Design one half of an upright guide for a stack of microplates; the other half is the same part turned round. Datum: the stack's middle, machine deck at Z = 0, X toward this half's closed end.

- Plates: 127.76 x 85.48 x 14.35 mm, 30 of them, the lowest at Z = -28. They slide freely, and fingers must reach them from front and rear.
- A plate holder below has guide ribs up to Z = -23.2.
- A foot collar, 132 x 91.3 mm inside, surrounds both halves from Z = 0 to 27. M3 fixings at Z = 18.5: X = 24 and 55 on both sides, Y = 0 on the end.
- The end also carries the plate holder (M3, Y = ±33, Z = -7), a finger grip (M3, Y = ±14, Z = 249) and a handle pivot (M4, Y = 0, Z = 392).
- The pivot takes 30 N, or 90 N when snatched.
- No fixing may project inside.
- 600 a year, for daily handling.

A long, straight guide with a smooth inside suggests folded sheet: 1.5 mm aluminium 5052-H32, laser-cut and bent twice. The two sides also stiffen the end that carries the handle.

Two halves enclose 129 x 88 mm, which leaves a plate 0.6 mm at each end and 1.3 mm at each side. The channel runs from Z = -23, just above the ribs, to Z = 416, about 14 mm above the thirtieth plate.

The sides stop short of the middle. Between the halves the slot is 20 mm wide in the collar, opens to 43 mm at Z = 39 and reaches 56 mm at the top, so a hand gets at the plates while the foot keeps its width for the screws.

Holes of 3 and 4 mm in the end take clinched studs, whose heads lie flush inside. The sides get 4.4 mm holes for flush nuts, since studs there would stop the channel from entering the collar.

CAD program (build123d, mm):

```python
"""Channel. Z counts from the bench here: the deck, the brief's Z = 0, lies at 171."""

from build123d import *

RIGHT = (1, 0, 0)
FRONT = (0, 1, 0)
SIDES = (-1, 1)
UNDER = (Align.CENTER, Align.CENTER, Align.MAX)
FLUSH_NUT_HOLE = 4.4
SHEET = 1.5
BEND_R = 1.5
CHANNEL_X, CHANNEL_Y, CHANNEL_TOP = 66, 45.5, 587  # 129 x 88 inside
CHANNEL_LOW = 148
SLOT_TOP, SLOT_KNEE, SLOT_FOOT, KNEE_Z = 28, 21.5, 10, 210  # half widths of the finger slot
COLLAR_TOP = 198
COLLAR_STUD_X = (24, 55)
COLLAR_STUD_Z = 189.5
GRIP_STUD_Y = 14
GRIP_STUD_Z = 420
PIVOT_Z = 563
CARRIER_STUD_Y = 33
CARRIER_STUD_Z = 164


def facing(way, point, across=None):
    """A place at point whose z axis looks that way."""
    return Location(Plane(point, x_dir=across or (FRONT if way[0] else RIGHT), z_dir=way))


def bore(places, d, start, end, mode=Mode.SUBTRACT):
    """A hole at each place, between two depths under it."""
    with Locations(*[place * Pos(0, 0, -start) for place in places]):
        Cylinder(d / 2, end - start, align=UNDER, mode=mode)


def folded(plane, corners, half):
    """A strip of sheet along the given outside corners, which turn clockwise; half wide to each side of the plane."""
    with BuildPart() as strip:
        with BuildSketch(plane):
            with BuildLine():
                FilletPolyline(*corners, radius=BEND_R + SHEET)
                offset(amount=SHEET, side=Side.RIGHT)
            make_face()
        extrude(amount=half, both=True)
    return strip.part


WING_STUDS = [facing((0, s, 0), (x, s * (CHANNEL_Y - SHEET), COLLAR_STUD_Z)) for s in SIDES for x in COLLAR_STUD_X]  # set screws, put into flush nuts once the channel stands in its collar
WEB_STUD = facing(RIGHT, (CHANNEL_X - SHEET, 0, COLLAR_STUD_Z))
GRIP_STUDS = [facing(RIGHT, (CHANNEL_X - SHEET, s * GRIP_STUD_Y, GRIP_STUD_Z)) for s in SIDES]
CARRIER_STUDS = [facing(RIGHT, (CHANNEL_X - SHEET, s * CARRIER_STUD_Y, CARRIER_STUD_Z)) for s in SIDES]
CLINCH_STUDS = [WEB_STUD, *GRIP_STUDS, *CARRIER_STUDS]
PIVOT_STUD = facing(RIGHT, (CHANNEL_X - SHEET, 0, PIVOT_Z))

with BuildPart() as channel:
    add(folded(Plane.XY.offset((CHANNEL_LOW + CHANNEL_TOP) / 2), [(SLOT_FOOT, CHANNEL_Y), (CHANNEL_X, CHANNEL_Y), (CHANNEL_X, -CHANNEL_Y), (SLOT_FOOT, -CHANNEL_Y)], (CHANNEL_TOP - CHANNEL_LOW) / 2))
    with BuildSketch(Plane.XZ) as wing:
        Polygon((CHANNEL_X + 1, CHANNEL_LOW), (CHANNEL_X + 1, CHANNEL_TOP), (SLOT_TOP, CHANNEL_TOP), (SLOT_KNEE, KNEE_Z), (SLOT_FOOT, COLLAR_TOP), (SLOT_FOOT, CHANNEL_LOW), align=None)
        fillet([v for v in wing.vertices() if v.X < CHANNEL_X], 3)
    extrude(amount=CHANNEL_Y + 1, both=True, mode=Mode.INTERSECT)
    for places, d in ((CLINCH_STUDS, 3), ([PIVOT_STUD], 4), (WING_STUDS, FLUSH_NUT_HOLE)):
        bore(places, d, -SHEET, 0)

result = channel.part
```
